A 20 mm shaft comes up through the floor of a wet chamber and strokes 19 mm, 35 times a second. I need the flexible seal between floor and shaft.

Heights are from the chamber floor, on the shaft's axis. A fixed steel collar, 75 mm outside and 8.5 mm tall, stands round the hole. Inside it is the shaft's guide, 36 mm across, whose top is at 22.5 mm; keep 4 mm clear of its side. At the bottom of the stroke, a platform on the shaft is 35.5 mm above the floor. Shaft and guide also float together, up to 4 mm up or down and 2.75 mm sideways.

Oil from the guide's bushes reaches the inside; spills and 70% ethanol reach the outside. Peak acceleration is 55 g. 300 a year.

It is a bellows, compression moulded in NBR because of the oil. It is moulded at the length it has at the bottom of the stroke, 34.5 mm, so that the stroke only opens the folds.

Four flanks of 1.2 mm wall share the 19 mm, just under 5 mm each. The folds are rounded so that bending doesn't settle in a corner. The 2.6 mm gaps can close by more than the 4 mm of float. The folds' inner radius is 25.5 mm, 7.5 mm from the guide, or 4.75 mm after full sway.

The top thickens to 3.5 mm near the shaft, so that it follows the shaft and doesn't flap at 55 g. Cuff and neck are 0.6 mm under the diameters they grip. A bead above the cuff's clamping band keeps the band from riding up.

CAD program (build123d, mm):

```python
"""Boot. Bellows from the chamber's collar to the shaft: four flanks between round folds, under a stiff top."""

from math import radians, tan
from build123d import *

T = 1.5
BEND = 2
BEND_OUT = BEND + T
UPSTAND_D = 75
SHAFT_D = 20
BOOT_H, BOOT_CUFF, BOOT_ROOT, BOOT_WALL, BOOT_GAP, BOOT_GRIP, BAND_H = 34.5, 10, 25.5, 1.2, 2.6, 0.3, 7


def rounded(points, radii):
    """A line through the points, with a radius at each corner."""
    points = [Vector(point) for point in points]
    start = points[0]
    with BuildLine() as line:
        for before, corner, after, radius in zip(points, points[1:], points[2:], radii):
            into, out = (corner - before).normalized(), (after - corner).normalized()
            setback = radius * tan(radians(into.get_angle(out) / 2))
            Line(start, corner - into * setback)
            start = corner + out * setback
            TangentArc(corner - into * setback, start, tangent=into)
        Line(start, points[-1])
    return line.wire()


def bent(points, radii=(BEND_OUT, BEND_OUT), thick=T):
    """Section of a wall of even thickness; the rubber lies to the right of the line."""
    with BuildSketch() as section:
        with BuildLine():
            add(rounded(points, radii))
            offset(amount=thick, side=Side.RIGHT)
        make_face()
    return section.sketch


crest, neck, pitch = UPSTAND_D / 2 - BOOT_GRIP, SHAFT_D / 2 - BOOT_GRIP, 2 * (BOOT_GAP + BOOT_WALL)
top, tight = BOOT_CUFF + 2 * pitch, BOOT_GAP / 2 - 0.1
fold = (crest, 0), (BOOT_ROOT, 0), (BOOT_ROOT, pitch - BOOT_GAP), (crest, pitch - BOOT_GAP)
inside = [(crest, 0), *[(r, BOOT_CUFF + n * pitch + z) for n in range(2) for r, z in fold], (crest, top), (neck, top)]
with BuildPart() as boot:
    with BuildSketch(Plane.XZ):
        add(bent(inside, [tight, tight + BOOT_WALL, tight + BOOT_WALL, tight] * 3, BOOT_WALL))
        Polygon((neck, top), (crest - tight, top), (crest - tight, top + BOOT_WALL), (BOOT_ROOT, top + 3), (SHAFT_D / 2 + 2, top + 3.5),
                (SHAFT_D / 2 + 2, BOOT_H), (neck, BOOT_H), align=None)
        with Locations((crest, BAND_H)):
            Rectangle(2 * BOOT_WALL, 2, align=Align.MIN)  # bead above the cuff's band clamp
    revolve()

result = boot.part
```
